A drone's camera cradle tilts between two side plates that hang from a pair of arches. This is the plain side, with no servo. Measure fore and aft, and up, from the roll axis.

The arches end against its inner face. Each takes two M2.5 screws: 30 mm fore and 30 mm aft, at 33.5 and 44.5 mm up. The cradle turns in a flanged bearing, 10 mm outside with an 11.6 mm flange, centred 10 mm below the axis and put in from the inside. A video converter, 26 mm long and 15 mm high, is taped to the outer face, centred 41 mm up. With 1 kg in the cradle and a 3 g landing, the bearing pulls down with about 16 N. Weight matters, as this plate swings with the camera. The workshop can't cut carbon fibre. Forty a year.

Everything here lies in one plane and the load is small, so a flat plate does the job. I rout it from 2 mm phenolic laminate, which is light and needs no tooling.

The outline follows the load. It is 68 mm wide across the top, where the four screws spread the pull into both arches, and narrows to 18 mm below the bearing. A triangular window takes out the idle middle and leaves two limbs, about 10 mm wide at their narrowest. Even if one limb took all 16 N, the plain pull in it would be only 16 / (10 × 2) = 0.8 MPa. The window stops at 32 mm up, so the band above it stays whole for the converter.

The bearing's hole is 9.94 mm, a light press fit, with a small lead-in on the inner face. The flange rests on that face and takes side loads. Corners are rounded at 4 mm, which suits the cutter and starts no cracks.

The part in FreeCAD (millimetres):

```python
"""Idler cheek."""

import FreeCAD as App
import Part
from FreeCAD import Vector

CLEAR = {2: 2.4, 2.5: 2.9, 3: 3.4, 4: 4.5}
LEAD_IN = 0.3
PLATE = 2
ARCH_Y = 29
T_SLOTS = (33.5, 44.5)
CHEEK_TOP = 48.5
TILT_DROP = 10
TILT_BEARING = (4, 10, 4, 11.6, 0.8)  # bore, outside, width, flange and its thickness
BEARING_GRIP = 0.06


def both(points):
    return [(i * x, y) for x, y in points for i in (-1, 1)]


def outline(points, radius=0.0):
    """A polygon plate with rounded corners."""
    corners = [Vector(x, y, 0) for x, y in points]
    face = Part.Face(Part.makePolygon(corners + corners[:1]))
    plate = face.extrude(Vector(0, 0, PLATE))
    if not radius:
        return plate
    return plate.makeFillet(radius, [e for e in plate.Edges if e.BoundBox.ZLength > PLATE / 2])


def circles(points, d):
    return [Part.makeCylinder(d / 2, PLATE, Vector(x, y, 0)) for x, y in points]


def lead_in(start, way, d, size=LEAD_IN):
    """The chamfer at the mouth of a hole."""
    return Part.makeCone(d / 2 + size, d / 2, size, Vector(*start), Vector(*way))


BEARING_SEAT = (0, -TILT_DROP), TILT_BEARING[1] - BEARING_GRIP
CHEEK_HOLES = both([(ARCH_Y + PLATE / 2, z) for z in T_SLOTS])


def gimbal_cheek(corners, *cuts):
    part = outline([(-34, 26), (-34, CHEEK_TOP), (34, CHEEK_TOP), *corners, (-9, -TILT_DROP - 13), (-14, -TILT_DROP)], 4)
    for hole in circles(CHEEK_HOLES, CLEAR[2.5]) + circles(BEARING_SEAT[:1], BEARING_SEAT[1]):
        part = part.cut(hole)
    for cut in cuts:
        part = part.cut(cut)
    return part.cut(lead_in((*BEARING_SEAT[0], 0), (0, 0, 1), BEARING_SEAT[1]))


result = gimbal_cheek([(34, 26), (14, -TILT_DROP), (9, -TILT_DROP - 13)], outline([(-27, 32), (27, 32), (0, -2)], 4))
Part.show(result)
```
